The motor that turns a robot's base stands beside the axis. This gear takes its drive to the hollow input of the main reducer.

Heights are from the reducer's input face, upward.

- Reducer input: face 76 mm across, with a spigot 53 mm in diameter and 3 mm high, and six M5 threads on a 63 mm circle.
- Pinion: module 1.5, 25 teeth, 88.5 mm off the axis, from −1 to 16 mm.
- Support: a ball bearing of 80 × 100 × 10 mm, from 19 to 29 mm. Only its inner ring may touch the gear; that ring is 86 mm across.
- A fixed tube of 45.2 mm passes through the middle.
- Torque: 46 N m at peak, in both directions, at up to 815 rpm.
- Grease lubrication, for the life of the robot.
- Yearly need: 300.

The centre distance fixes the teeth: 2 × 88.5 / 1.5 − 25 = 93. They are 15 mm wide, 1 mm inside the pinion at each end, so a small error in height costs no contact. At peak the tooth force is 46 / 0.0698 = 660 N, which is modest. Wear over the robot's life decides the steel: 16MnCr5, hobbed and case hardened.

Gear and bearing journal are one piece, so they share one axis. The 80 mm journal and the 53 mm pilot bore are ground after hardening, because hardening distorts them. An 85 mm shoulder, 4 mm high, meets the bearing's inner ring only.

The pilot bore is 4 mm deep for the 3 mm spigot. Above it the bore is 47 mm, which clears the fixed tube by 0.9 mm all round.

The six M5 heads sit in wells 13 mm deep, sunk from the bearing end. That leaves 3.7 mm of steel between each well and the journal.

The part in CadQuery (millimetres):

```python
"""Centre gear."""

import math
import cadquery as cq

CLEARANCE = {5: 5.5}
COUNTERBORE = {5: 9.5}

module, teeth, backlash = 1.5, 93, 0.06
low, high = 0, 15
outside = module * (teeth + 2)
edge = 0.5
size, grip = 5, 16
top = 29


def involute(module, teeth, backlash):
    """Points (radius, angle from the middle of the tooth) up one flank."""
    pitch = module * teeth / 2
    base, root, tip = pitch * math.cos(math.radians(20)), pitch - 1.25 * module, pitch + module
    roll = lambda r: math.tan(math.acos(base / r)) - math.acos(base / r)
    half = (math.pi * module / 2 - backlash) / (2 * pitch) + roll(pitch)
    radii = [root + (tip - root) * k / 2 for k in range(3)]
    return [(r, half - roll(r)) for r in radii]


def outline(sketch):
    """A tooth stands on +x."""
    flank, step = involute(module, teeth, backlash), 2 * math.pi / teeth
    for k in range(teeth):
        up, down = (
            [(r * math.cos(step * k + way * a), r * math.sin(step * k + way * a)) for r, a in flank]
            for way in (-1, 1)
        )
        sketch = sketch.lineTo(*up[0]) if k else sketch.moveTo(*up[0])
        sketch = sketch.threePointArc(up[1], up[2]).lineTo(*down[2]).threePointArc(down[1], down[0])
    return sketch.close()


# The turned blank; its rim stands 1 mm proud of the teeth, which are cut to their tips
rim = outside / 2 + 1
blank = (
    cq.Workplane("XZ")
    .polyline([
        (outside / 2 - edge, low),
        (rim, low + edge + 1),
        (rim, high - edge - 1),
        (outside / 2 - edge, high),
        (85 / 2, high),
        (85 / 2, 19 - edge),
        (85 / 2 - edge, 19),
        (80.01 / 2, 19),
        (80.01 / 2, top - edge),
        (80.01 / 2 - edge, top),
        (47 / 2 + edge, top),
        (47 / 2, top - edge),
        (47 / 2, 4 + edge),
        (47 / 2 + edge, 4),
        (53 / 2, 4),
        (53 / 2, edge),
        (53 / 2 + edge, 0),
    ])
    .close()
    .revolve(360, (0, 0, 0), (0, 1, 0))
)

# Counterbored holes for the M5 screws
blank = (
    blank.faces(">Z")
    .workplane(origin=(0, 0, 0))
    .polarArray(63 / 2, 0, 360, 6)
    .cboreHole(CLEARANCE[size], COUNTERBORE[size], top - grip)
)

gaps = outline(cq.Workplane("XY").circle(outside / 2 + 2)).extrude(high - low)

result = blank.cut(gaps)
```
